Behind a robot's torso stands a controller board 76 mm wide that needs protection, since the robot often falls on its back and then lies there with its weight of about 18 N. The datum is midway between the hip shafts. Four posts with M3 threads end 61.35 mm behind it, at x ±32 and z 49 and 85. The torso's rear wall has its outside 22.75 mm behind, and its sides are at x ±52.25. Loops of arm leads hang beside the board out to x 50. Leads enter from above and below. The battery, its plug and the main switch lie below z 44 and must stay within reach. The board gives off some heat. It is a dry indoor product, built 1,000 times a year.

This cover takes the robot's weight in a fall, so I use 1.5 mm aluminium 5052-H32, laser-cut and bent four times. The flat back rests directly on the four posts, which take a blow.

From the flat, facets fold forward at 53 degrees and run into straight sides, 104.5 mm over their outsides. The sides' inner faces are at x 50.75, outside the lead loops. They end 0.4 mm short of the rear wall, so the cover always seats on its posts first. It spans z 44 to 90.5 and has no top or bottom: the leads pass freely, and battery, plug and switch stay open below the edge. Five slots, 3 × 22 mm, let warm air out behind the board. The sides are bent first, then the facets.

The model, in FreeCAD:

```python
"""Back cover. Over the board, open at top and bottom for the leads. Pack, plug and main switch lie open below its edge, and ahead of the plane
from the heels to its screws, on which the robot lies or falls. The origin is midway between the hip shafts, z is up and behind is -y: the flat back, which the code calls the front, faces that way."""

import math
import FreeCAD as App
import Part
from FreeCAD import Vector

WIDTH = 190
SHEET = 1.5
EDGE_GAP = 0.4
M3_CLEAR = 3.2
SERVO_TAIL = 30
SERVO_HALF = 10
HORN_SIDE, IDLER_SIDE = 19.25, 21.25  # the two faces of a servo's case, from the middle of the joint that it drives
DISC_FACE = 25.5
YOKE_REACH = 25
SHOULDER_X = WIDTH / 2 - SERVO_HALF - SHEET
SHOULDER_Z = 74
TORSO_HALF = SHOULDER_X - YOKE_REACH - DISC_FACE + HORN_SIDE
ARMPIT_Z = SHOULDER_Z - SERVO_TAIL
COVER_HALF = 40
COVER_FACET = 53
COVER_TOP = 90.5
VENTS, VENT_SIZE = 5, (3, 22)
BOARD = (76, 46, 1.6)
BOARD_Z = 67
BOARD_HOLE = (32, 18)
BOARD_HOLES = [(i * BOARD_HOLE[0], j * BOARD_HOLE[1]) for i in (1, -1) for j in (1, -1)]
POST_LOW = 12
POST_HIGH = 25
BOARD_Y = IDLER_SIDE + SHEET + POST_LOW
BACK_Y = BOARD_Y + BOARD[2] + POST_HIGH + SHEET
SIDE_END = -(IDLER_SIDE + SHEET + EDGE_GAP)


def cover_block(inset, radius):
    """The cover's full block, with its front, facets and sides moved in by inset and its bends rounded to radius."""
    facet = math.radians(COVER_FACET)
    half = COVER_HALF - inset * math.tan(facet / 2)
    side = TORSO_HALF - inset
    front = -BACK_Y + inset
    start = -BACK_Y + (TORSO_HALF - COVER_HALF) * math.tan(facet) + inset * math.tan((math.pi / 2 - facet) / 2)
    corners = [(half, front), (side, start), (side, SIDE_END), (-side, SIDE_END), (-side, start), (-half, front)]
    points = [Vector(x, y, ARMPIT_Z) for x, y in corners]
    block = Part.Face(Part.makePolygon(points + points[:1])).extrude(Vector(0, 0, COVER_TOP - ARMPIT_Z))
    bends = [e for e in block.Edges if e.BoundBox.ZLength > 1 and e.CenterOfMass.y < SIDE_END - 1]
    return block.makeFillet(radius, bends)


def vent(x):
    """An upright slot through the front, with round ends."""
    r = VENT_SIZE[0] / 2
    low, high = BOARD_Z - VENT_SIZE[1] / 2, BOARD_Z + VENT_SIZE[1] / 2
    a, b = Vector(x - r, -BACK_Y, low + r), Vector(x + r, -BACK_Y, low + r)
    c, d = Vector(x + r, -BACK_Y, high - r), Vector(x - r, -BACK_Y, high - r)
    wire = Part.Wire([
        Part.Arc(a, Vector(x, -BACK_Y, low), b).toShape(),
        Part.LineSegment(b, c).toShape(),
        Part.Arc(c, Vector(x, -BACK_Y, high), d).toShape(),
        Part.LineSegment(d, a).toShape(),
    ])
    return Part.Face(wire).extrude(Vector(0, SHEET, 0))


cover = cover_block(0, 2 * SHEET).cut(cover_block(SHEET, SHEET))

# round corners at the ends of the sides
corners = [e for e in cover.Edges if abs(e.CenterOfMass.y - SIDE_END) < 1e-3 and abs(e.Length - SHEET) < 1e-3]
cover = cover.makeFillet(1, corners)

holes = [Part.makeCylinder(M3_CLEAR / 2, SHEET, Vector(x, -BACK_Y, BOARD_Z + z), Vector(0, 1, 0)) for x, z in BOARD_HOLES]
vents = [vent((i - (VENTS - 1) / 2) * 2.5 * VENT_SIZE[0]) for i in range(VENTS)]

result = cover.cut(holes + vents)
Part.show(result)
```
